A toy car's drive housing needs its upper half. In mm from the floor midway between the wheels, y rearward, it meets:
- The lower half at z 15.25, walls to x ±15.3 and y ±27, the front one stepped back to y −23.2 within x ±8.8; Ø1.8 pegs (±22, 0), screws (±18.5, 0), (0, −19.9), (0, 23.7).
- Ø2 axles at y ±19 and Ø1.5 pins at y 0, ±7.6, on that joint. Each front axle pushes up 94 N near x ±14.8.
- Gears up to Ø12.9 on these axles and pins, x ±6.4 to ±13.8, which must run free.
- Motors 12x10x15, lying across: left one's axis y 9.88, z 22.71, front face x 5.95; the right one half a turn round. They must stay put while the housing is closed, leads upward.
- Ø30.8 tyres, x ±16.4 to ±27.7, to be kept off leads and boards.
- The car's outer shell, its inside at x ±22.8 over the axles (y ±19, z 32.4).
- Main board, underside z 32.5, y −20 to 26.5, screws (0, 0), (0, 23.7).
- Ø20 speaker facing down, y −28.5, rim z 30.2.
- Cell 20 wide from y 27.2; charge board's top edge z 21.7, y 35.9.

Indoor use, 200,000 a year.

One ABS moulding does the work of a lid, a motor mount, a board tray and wheel wells, which saves pieces at this volume. It opens straight up and down without slides.

The axles push it upward, so its outer bearings are about 1.5 mm wide: 94 / (2 × 1.5) = 31 MPa. The front screw's boss stands 0.9 mm from the front axles' line and holds the cover down where they lift it.

Each motor sits in half cradles between end stops with 0.1 mm float at each end. A finger 2.2 mm wide with a 0.4 mm catch snaps under it. The catch's top is moulded through a slot in the roof. Larger windows beside the motors let their plugs through.

A liner stands inboard of each tyre, and a 1 mm mudguard arches over it with 0.75 mm to spare. Two rails and two bosses carry the main board, and a ring over five sound slots takes the speaker. Low arms at the rear flank the cell and hold the charge board down.

The part in build123d (millimetres):

```python
"""Gearbox cover."""

import functools
import math
from build123d import *

DRAFT = 1  # outer walls of mouldings
RIB_DRAFT = 0.7  # ribs, bosses and bores
WALL = 1.3  # chassis, cover and wheels
RIB = 1.1
PLAY = 0.2  # running fits in mouldings
LEAD_IN = 0.3
WHEELBASE = 38
TYRE_D = 30.5
AXLE_Z = TYRE_D / 2
WHEEL_X = 27.8  # outer face
ARCH_D = 32.3  # 0.6 is left over a fitted, loaded tyre
FINE_MODULE = 0.4  # the two fast stages
MOTOR_PINION = (8, FINE_MODULE, 0.4)  # teeth, module and shift
FIRST_WHEEL = (31, FINE_MODULE, -0.4)
FIRST_PINION = (9, FINE_MODULE, 0.4)
CENTRE_WHEEL = (29, FINE_MODULE, -0.4)
IDLER_Y = FINE_MODULE * (FIRST_PINION[0] + CENTRE_WHEEL[0]) / 2
MOTOR_ANGLE = 73  # above the first gear
MOTOR_REACH = FINE_MODULE * (MOTOR_PINION[0] + FIRST_WHEEL[0]) / 2
MOTOR_Y = IDLER_Y + MOTOR_REACH * math.cos(math.radians(MOTOR_ANGLE))
MOTOR_Z = AXLE_Z + MOTOR_REACH * math.sin(math.radians(MOTOR_ANGLE))
PIN_D = 1.5
AXLE_D = 2
AXLE_SAG = 0.06  # the outer bores lie this much lower and the inner ones higher, so that a loaded axle leans by 0.08 between them, not 0.2
MOTOR_D = 12
MOTOR_FLATS = 10
MOTOR_L = 15
MOTOR_REAR_BOSS = (5, 1)  # its rear bearing, which stands beside the teeth of the other side's idler
MOTOR_X = 5.95  # front face
MOTOR_FIT = 0.04  # in its seat
MOTOR_FLOAT = 0.1  # to each end stop
BOX_X = 15.3
BOX_Y = 27
END_WALL = 1  # of the gearbox, round the axle gears
NOTCH = (8.8, -23.2)  # the gearbox's front steps back over the floor sensors
FLANGE_X = 15.9
FLANGE_T = 1.9
BEARING_X = (5.1, 6.2)  # inner bearing walls
GEAR_LEAD = 0.4  # lead-in of the side walls and the thrust ribs
SEAT_LEAD = 0.25  # lead-in of the shafts' seats, the inner walls and the motors' stops
CRADLE_X = 2.9
CRADLE_Y = 17.5
CRADLE_Z = MOTOR_Z - 2.5  # the chassis's half of each cradle ends here, and the cover's just above
FINGER = (2.2, 1, 0.4)  # holds a motor in the cover until it is fitted: width, thickness and catch
WING = (23.9, 5.4)  # between the wheels: reach and width
COVER_SCREW_X = 18.5
END_SCREW_Y = (NOTCH[1] + WALL + 2, BOX_Y - WALL - 2)  # they draw the cover down beside the axles
COVER_PEG = (22, 1.8, 4.5)  # x, diameter and height: it guides the cover before the motors reach the gears
ROOF_Z = 29.4
STOP_Z = MOTOR_Z + MOTOR_REAR_BOSS[0] / 2 + 0.3  # lower edge of the motors' end stops
STOP_W = 3
LEAD_WINDOW = (-13.6, -11.4, 5.5)  # in the roof, over each motor's terminals: x, x and half its length
PLUG_WINDOW = (-8.8, 1, 7.6)  # its wide end, through which the plug passes: x, y and y
LINER_X = (14.3, 15.5)  # wheel wells: the wall between the tyres and the leads, the boards and the cell
WHEEL_WELLS = [(-32.4, -3.8), (3.8, 34.2)]  # from y to y
MUDGUARD_T = 1
MUDGUARD_Z = 23.2  # its lower ends
MUDGUARD_PLAN = [(21.4, -33), (22.4, -27), (22.4, -10), (21.8, -8), (22.2, 8), (22, 22), (20.6, 35)]  # its outer edge follows the shell
RAIL = (14, 15, -20, 26)  # the main board lies on it, and it shuts the gap under the board: x, x, y and y
BRIDGE = (38.6, 23.3)  # rear end and top of the arms over the charge board
LUG = (10.3, 35)  # on each arm, over the board's corner: x and y; the leads are laid in between the two
SHORT_SCREW = 5
PILOT_D = 1.6
CLEAR_D = 2.3
BOSS_D = 4.2
DEEP_PILOT = 11.7
BOARD_T = 1
MAIN_Z = 32.5
MAIN_SCREWS = [(0, 0), (0, END_SCREW_Y[1])]
SPEAKER_D = 20
SPEAKER_RIM = (1.6, 0.5)
SPEAKER_Y = -28.5
SPEAKER_Z = ROOF_Z + 0.8
SOUND_SLOTS = [(-5.4, 8), (-2.7, 10.5), (0, 11.4), (2.7, 10.5), (5.4, 8)]  # x and length
SOUND_SLOT_W = 1.6


def tan(angle):
    return math.tan(math.radians(angle))


def outline(*points):
    with BuildSketch() as shape:
        with BuildLine():
            Polyline(*points, close=True)
        make_face()
    face = shape.face()
    return face if face.normal_at().Z > 0 else -face


def span(x0, x1, y0, y1):
    return outline((x0, y0), (x1, y0), (x1, y1), (x0, y1))


def turned(points):
    """A solid of revolution about z from its half section."""
    with BuildPart() as body:
        with BuildSketch(Plane.XZ):
            add(outline(*points))
        revolve(axis=Axis.Z)
    return body.part


def post(x, y, z, height, d=BOSS_D):
    """A drafted boss whose free end is at z; its root lies `height` below (above, if negative)."""
    return Pos(x, y, z) * turned([(0, 0), (d / 2, 0), (d / 2 + abs(height) * tan(RIB_DRAFT), -height), (0, -height)])


def pilot_hole(depth):
    """A drafted pilot hole with its lead-in, from z = 0 down."""
    hole = PILOT_D / 2
    return turned([(0, 0), (hole + LEAD_IN, 0), (hole, -LEAD_IN), (hole - depth * tan(RIB_DRAFT), -depth), (0, -depth)])


def fin(x0, x1, y0, y1, z, height, draft=RIB_DRAFT, lead=0):
    """A drafted rib whose free edge, at z, has these sizes and is bevelled by `lead`; its root lies `height` below (above, if negative)."""
    edge = [(z, -2 * lead), (z - math.copysign(2 * lead, height), 0)] if lead else [(z, 0)]
    with BuildPart() as rib:
        for level, more in edge + [(z - height, 2 * abs(height) * tan(draft))]:
            with BuildSketch(Plane.XY.offset(level)):
                with Locations(((x0 + x1) / 2, (y0 + y1) / 2)):
                    Rectangle(abs(x1 - x0) + more, abs(y1 - y0) + more)
        loft(ruled=True)
    return rib.part


def both_sides(shape):
    """A feature of the left drive, and the same for the right one."""
    return [shape, shape.rotate(Axis.Z, 180)]


def mirrored(shape):
    return [shape, shape.mirror(Plane.YZ)]


def motor_outline(grow=0):
    with BuildSketch() as shape:
        Circle(MOTOR_D / 2 + grow)
        Rectangle(2 * MOTOR_D, MOTOR_FLATS + 2 * grow, mode=Mode.INTERSECT)
    return shape.sketch


def motor_seats():
    with BuildPart() as seats:
        with BuildSketch(Plane.YZ):
            with Locations((MOTOR_Y, MOTOR_Z), (-MOTOR_Y, MOTOR_Z)):
                add(motor_outline(MOTOR_FIT))
        extrude(amount=CRADLE_X + RIB, both=True)
    return seats.part


def seat_mouth(x0, x1, y, r):
    """Flares a split seat of radius r toward the joint of the chassis and the cover."""
    with BuildPart() as mouth:
        for rise, half, more in ((-0.64 * r, 0.72 * r, -0.05), (0, r + SEAT_LEAD, SEAT_LEAD), (0.64 * r, 0.72 * r, -0.05)):
            with BuildSketch(Plane.XY.offset(AXLE_Z + rise)):
                add(span(x0 - more, x1 + more, y - half, y + half))
        loft(ruled=True)
    return mouth.part


def shaft_seats(pin_end):
    """Bores for the stub axles and seats for the gear pins; the chassis and the cover each have a half, and the chassis's stops the pins' ends."""
    axle_r, pin_r, axles, pins = (AXLE_D + PLAY) / 2, PIN_D / 2 + 0.02, (-WHEELBASE / 2, WHEELBASE / 2), (-IDLER_Y, 0, IDLER_Y)
    with BuildPart() as seats:
        for x0, x1, z in ((BEARING_X[0] - 0.5, BEARING_X[1] + 1, AXLE_Z + AXLE_SAG), (BOX_X - WALL - 1, FLANGE_X + 1, AXLE_Z - AXLE_SAG)):
            with BuildSketch(Plane.YZ.offset(x0)):
                with Locations(*[(y, z) for y in axles]):
                    Circle(axle_r)
            extrude(amount=x1 - x0)
            add([seat_mouth(x0, x1, y, axle_r) for y in axles])
        mirror(about=Plane.YZ)
        with BuildSketch(Plane.YZ):
            with Locations(*[(y, AXLE_Z) for y in pins]):
                Circle(pin_r)
        extrude(amount=pin_end, both=True)
        add([seat_mouth(-pin_end, pin_end, y, pin_r) for y in pins])
    return seats.part


def wall_lead_ins():
    """Bevels the side walls' inner edges, in the chassis and in the cover, where the gears come in."""
    face = BOX_X - WALL
    with BuildPart() as bevel:
        with BuildSketch(Plane.XZ):
            add(outline((face + GEAR_LEAD, AXLE_Z), (face - 0.1, AXLE_Z + 2 * GEAR_LEAD + 0.2), (face - 0.1, AXLE_Z - 2 * GEAR_LEAD - 0.2)))
        extrude(amount=BOX_Y - WALL - PLAY, both=True)
    return mirrored(bevel.part)


def gearbox(inset, z, draft=DRAFT):
    with BuildPart() as body:
        for level in (AXLE_Z, z):
            lean = (level - AXLE_Z) * tan(draft)
            less = inset * END_WALL / WALL + lean
            x, y, notch_x, notch_y = BOX_X - inset - lean, BOX_Y - less, NOTCH[0] + less, NOTCH[1] + less
            with BuildSketch(Plane.XY.offset(level)):
                add(outline((x, y), (-x, y), (-x, -y), (-notch_x, -y), (-notch_x, notch_y), (notch_x, notch_y), (notch_x, -y), (x, -y)))
        loft(ruled=True)
    return body.part


def speaker_shelf(z0, z1, d=SPEAKER_D + 2 * WALL, draft=0):
    """A disc on the speaker's axis, d across at its top."""
    return Pos(0, SPEAKER_Y) * turned([(0, z0), (d / 2 + (z1 - z0) * tan(draft), z0), (d / 2, z1), (0, z1)])


def under_shelf():
    """The room under the speaker's seat, which the mould opens downward."""
    return speaker_shelf(AXLE_Z, ROOF_Z - WALL, draft=3)


@functools.cache
def bridge(inset=0):
    """The low rear end of the cover, whose arms flank the cell and hold the charge board down; with an inset, the room under it."""
    with BuildPart() as body:
        with BuildSketch(Plane.XY.offset(AXLE_Z)):
            add(span(inset - BOX_X, BOX_X - inset, BOX_Y - WALL / 2, BRIDGE[0] + inset))
        extrude(amount=BRIDGE[1] - inset - AXLE_Z, taper=DRAFT)
    return body.part


def well_outline():
    """The liners and mudguards, seen from the side."""
    r = ARCH_D / 2 + MUDGUARD_T
    with BuildSketch() as wells:
        with GridLocations(WHEELBASE, 1, 2, 1), Locations((0, AXLE_Z)):
            Circle(r)
        lean = r * tan(DRAFT)
        add(Sketch([outline((y0, AXLE_Z), (y1, AXLE_Z), (y1 - lean, AXLE_Z + r + 1), (y0 + lean, AXLE_Z + r + 1)) for y0, y1 in WHEEL_WELLS]), mode=Mode.INTERSECT)
    return wells.sketch


def tyre_room(grow=0):
    """What the mudguards leave free, seen from the side."""
    with BuildSketch() as room:
        with GridLocations(WHEELBASE, 1, 2, 1), Locations((0, AXLE_Z)):
            Circle(ARCH_D / 2 + grow)
        add(span(-WHEELBASE, WHEELBASE, 0, MUDGUARD_Z + grow))
    return room.sketch


def wheel_wells():
    """A liner inboard of each tyre, and a mudguard from it out to the shell."""
    top = MAIN_Z + 1
    lean = (top - AXLE_Z) * tan(RIB_DRAFT)
    with BuildPart() as wells:
        with BuildSketch(Plane.YZ):
            add(well_outline())
        extrude(amount=WHEEL_X)
        with BuildSketch():
            add(outline(*MUDGUARD_PLAN, (0, MUDGUARD_PLAN[-1][1]), (0, MUDGUARD_PLAN[0][1])))
        extrude(amount=top, mode=Mode.INTERSECT)
        with BuildSketch(Plane.XZ):
            add(outline((0, AXLE_Z), (LINER_X[0], AXLE_Z), (LINER_X[0] + lean, top), (0, top)))
        extrude(amount=WHEELBASE, both=True, mode=Mode.SUBTRACT)
        with BuildPart(mode=Mode.SUBTRACT):
            with BuildSketch(Plane.YZ):
                add(tyre_room())
            extrude(amount=WHEEL_X)
            split(bisect_by=Plane((LINER_X[1], 0, AXLE_Z), z_dir=(1, 0, -tan(RIB_DRAFT))), keep=Keep.TOP)
    return mirrored(wells.part)


def barb_point():
    """The y and z at which a finger's barb meets its motor."""
    r, reach = MOTOR_D / 2 + MOTOR_FIT, MOTOR_D / 2 - FINGER[2]
    return MOTOR_Y - reach, MOTOR_Z - math.sqrt(r**2 - reach**2)


def barb_windows():
    """Through the roof and down the face of each finger, to the top of its barb."""
    (y, z), face, half = barb_point(), MOTOR_Y - MOTOR_D / 2 - MOTOR_FIT, FINGER[0] / 2 + 0.1
    with BuildPart() as window:
        add(fin(-half, half, face, face + 1.5, z, z - ROOF_Z))
        split(bisect_by=Plane((0, y, z), z_dir=(0, 2, 1)), keep=Keep.TOP)
    return both_sides(window.part)


def motor_keepers(ceiling):
    """Upper halves of the cradles, a finger that snaps under each motor, and the motors' end stops."""
    (y, z), r, low = barb_point(), MOTOR_D / 2 + MOTOR_FIT, CRADLE_Z + PLAY
    with BuildPart() as keeper:
        add(fin(CRADLE_X - RIB / 2, CRADLE_X + RIB / 2, -CRADLE_Y, CRADLE_Y, low, low - ceiling))
        add(motor_seats(), mode=Mode.SUBTRACT)
        add(both_sides(fin(-BOX_X, BOX_X, MOTOR_Y - r, MOTOR_Y + r, MOTOR_Z, MOTOR_Z - low, 6)), mode=Mode.SUBTRACT)  # flared mouths
    with BuildPart() as finger:
        tip = z - 3 * FINGER[2]
        add(fin(-FINGER[0] / 2, FINGER[0] / 2, MOTOR_Y - r - FINGER[1], y, tip, tip - ceiling))
        split(bisect_by=Plane((0, y, z - 0.1), z_dir=(0, -2, 1)), keep=Keep.TOP)
    stops = [fin(x, x + RIB, MOTOR_Y - STOP_W / 2, MOTOR_Y + STOP_W / 2, STOP_Z, STOP_Z - ceiling, lead=SEAT_LEAD)
             for x in (MOTOR_X + MOTOR_FLOAT, MOTOR_X - MOTOR_L - MOTOR_FLOAT - RIB)]
    return mirrored(keeper.part) + [part for shape in (finger.part, *stops) for part in both_sides(shape)]


ceiling = ROOF_Z - WALL
with BuildPart() as rear:
    add(bridge())
    add(bridge(WALL), mode=Mode.SUBTRACT)
    with BuildSketch(Plane.XY.offset(BRIDGE[1])):  # open to the rear, round the cell and the charge board's leads
        add(span(WALL + 0.3 - BOX_X, BOX_X - WALL - 0.3, BOX_Y - WALL, LUG[1]))
        add(span(-LUG[0], LUG[0], BOX_Y, BRIDGE[0] + 1))
    extrude(amount=-WALL, mode=Mode.SUBTRACT)
with BuildPart() as cover:
    add(gearbox(0, ROOF_Z))
    add(gearbox(0, ceiling, -RIB_DRAFT) & under_shelf())
    add(rear.part)
    add(wheel_wells())
    with BuildSketch(Plane.XY.offset(AXLE_Z)):
        Rectangle(2 * FLANGE_X + 1, WING[1])
    extrude(amount=FLANGE_T)
    with BuildSketch(Plane.XY.offset(AXLE_Z)):
        RectangleRounded(2 * WING[0], WING[1], 1)
        with GridLocations(2 * COVER_SCREW_X, 1, 2, 1):
            Circle(CLEAR_D / 2, mode=Mode.SUBTRACT)
        with GridLocations(2 * COVER_PEG[0], 1, 2, 1):
            Circle((COVER_PEG[1] + PLAY) / 2, mode=Mode.SUBTRACT)
    extrude(amount=WALL)
    add(gearbox(WALL, ceiling), mode=Mode.SUBTRACT)
    add(wall_lead_ins(), mode=Mode.SUBTRACT)
    for y in END_SCREW_Y:  # bosses of the end screws, joined to the end walls
        add(post(0, y, AXLE_Z, AXLE_Z - ceiling))
        add(fin(-RIB / 2, RIB / 2, y, y + math.copysign(BOSS_D / 2 + 0.7, y), AXLE_Z, AXLE_Z - ceiling))
        add(Pos(0, y, AXLE_Z) * Rot(180, 0, 0) * pilot_hole(DEEP_PILOT), mode=Mode.SUBTRACT)
    for y0, y1 in ((NOTCH[1] + END_WALL / 2, 0.9 - CRADLE_Y), (CRADLE_Y - 0.9, BOX_Y - END_WALL / 2)):  # inner axle bearings
        add(mirrored(fin(*BEARING_X, y0, y1, AXLE_Z, AXLE_Z - ceiling, lead=SEAT_LEAD)))
    add(shaft_seats(LINER_X[1] + 0.1), mode=Mode.SUBTRACT)
    add(motor_keepers(ceiling))
    add(barb_windows(), mode=Mode.SUBTRACT)
    with BuildPart(mode=Mode.PRIVATE) as window:
        with BuildSketch(Plane.XY.offset(ROOF_Z)):
            add(span(*LEAD_WINDOW[:2], MOTOR_Y - LEAD_WINDOW[2], MOTOR_Y + LEAD_WINDOW[2]))
            add(span(LEAD_WINDOW[0], *PLUG_WINDOW))
        extrude(amount=-WALL)
    add(both_sides(window.part), mode=Mode.SUBTRACT)
    # the speaker's seat over its sound slots
    add(speaker_shelf(ceiling, SPEAKER_Z + 1))
    add(speaker_shelf(SPEAKER_Z, SPEAKER_Z + 1, SPEAKER_D + 0.3), mode=Mode.SUBTRACT)
    add(speaker_shelf(ROOF_Z, SPEAKER_Z, SPEAKER_D - 2 * SPEAKER_RIM[0]), mode=Mode.SUBTRACT)
    with BuildSketch(Plane.XY.offset(ROOF_Z)):
        for x, length in SOUND_SLOTS:
            with Locations((x, NOTCH[1] - 1 - length / 2)):
                SlotOverall(length, SOUND_SLOT_W, rotation=90)
    extrude(amount=-WALL, mode=Mode.SUBTRACT)
    # bosses and rails of the main board
    pilot = SHORT_SCREW - BOARD_T + 0.5
    add(fin(-CRADLE_X, CRADLE_X, -PILOT_D, PILOT_D, MAIN_Z - pilot - 1, MAIN_Z - pilot - 1 - ceiling))
    for x, y in MAIN_SCREWS:
        add(post(x, y, MAIN_Z, MAIN_Z - ROOF_Z))
        add(Pos(x, y, MAIN_Z) * pilot_hole(pilot), mode=Mode.SUBTRACT)
    add(mirrored(fin(*RAIL, MAIN_Z, MAIN_Z - ROOF_Z)))

result = cover.part
```
